A motor winding needs a closure for each stator slot, to keep the wire in and away from the iron. The stack is 39 mm long. From radius 47.5 mm outward the slot is 7.0 mm wide, with flanks that open at 15 degrees to each other, and its mouth to the bore is 2.2 mm. A 0.25 mm liner covers the slot and turns in under both tooth tips, leaving 3 mm open between its edges; it stands out 2 mm at each end. The winding runs on a 200 V class supply and belongs to thermal class F. We ask for at least 3.5 mm of surface path from wire to iron. The closure goes in together with the coil, 480,000 a year.

A flat strip would close the mouth, but wire at its edge would lie close to the liner's open edge. I make the wedge a channel, 0.5 thick, whose legs run 3 down the slot's flanks inside the liner.

Inside the stack, the path from wire to iron now goes up a leg and across to the liner's edge: 3 + 1.8, less about 0.3 for the rounded corner, so 4.5 mm. The legs lean with the flanks and keep the wedge from turning.

It is 46 long, the stack plus 3.5 at each end. Level with a liner that stands out 2, it would be 43 long, and the path from the wire round the liner's end and back to the stack only 0.25 + 2, so 2.25 mm, which is 1.25 short of the 3.5 asked. A longer wedge alone doesn't mend that, as the path runs along the liner. So I ask the liner's designer to let it stand out 3.5 too, which gives 0.25 + 3.5, so 3.75 mm. I ask the winding's designer to bend the coil's heads 1.5 further out, to clear both, and to lay a sheet of polyester film, faced with aramid paper for class F like the wedge, between the front heads and the bosses of the front bracket's lifting eyes, where only about 0.5 mm then stays free. The material is PET film faced with aramid paper for class F. The section is constant, so it is formed as continuous strip and cut to length, with no tool for each piece.

The part in CadQuery (millimetres):

```python
"""Slot wedge. A channel that closes the slot and laps the liner: over 4 of creepage from wire to iron through the slot's mouth, and 3.75 round the ends of a liner as long."""

import math
import cadquery as cq

STACK_FRONT = -22
STACK_REAR = -61
STACK_L = STACK_FRONT - STACK_REAR
SLOTS = 24
TOOTH = 5.5
SLOT_TOP = 47.5
SLOT_PITCH = 360 / SLOTS
LINER_T = 0.25
CUFF = 3.5  # the wedge stands out so far at each end, and the liner must too, for the creepage round the liner's end
WEDGE_T, WEDGE_R, WEDGE_LAP = 0.5, 0.5, 3


def tan(degrees):
    return math.tan(math.radians(degrees))


def polar(radius, degrees):
    return radius * math.cos(math.radians(degrees)), radius * math.sin(math.radians(degrees))


def both_sides(corners):
    """The corners, and their mirror image in the X axis."""
    return corners + [(x, -y) for x, y in corners[::-1] if y]


def slot_side(x, inset=0):
    """A corner on a slot's side, drawn in by inset, at x along its middle; the teeth have parallel sides."""
    return x, x * tan(SLOT_PITCH / 2) - (TOOTH / 2 + inset) / math.cos(math.radians(SLOT_PITCH / 2))


WEDGE_AT = SLOT_TOP + LINER_T
WEDGE_OUT, WEDGE_IN = slot_side(WEDGE_AT, LINER_T), slot_side(WEDGE_AT + WEDGE_T, LINER_T + WEDGE_T)
LAP_OUT = slot_side(WEDGE_AT + WEDGE_LAP, LINER_T)
LAP_IN = slot_side(LAP_OUT[0] + polar(WEDGE_T, SLOT_PITCH / 2)[1], LINER_T + WEDGE_T)
WEDGE = both_sides([WEDGE_IN, LAP_IN, LAP_OUT, WEDGE_OUT])

wedge = (
    cq.Workplane("XY")
    .workplane(offset=-(STACK_L / 2 + CUFF))
    .polyline(WEDGE)
    .close()
    .extrude(STACK_L + 2 * CUFF)
    .edges("|Z")
    .filter(lambda edge: abs(edge.Center().x - WEDGE_IN[0]) < 0.01)
    .fillet(WEDGE_R)
    .edges("|Z")
    .filter(lambda edge: abs(edge.Center().x - WEDGE_OUT[0]) < 0.01)
    .fillet(WEDGE_R + WEDGE_T)
)

result = wedge
```
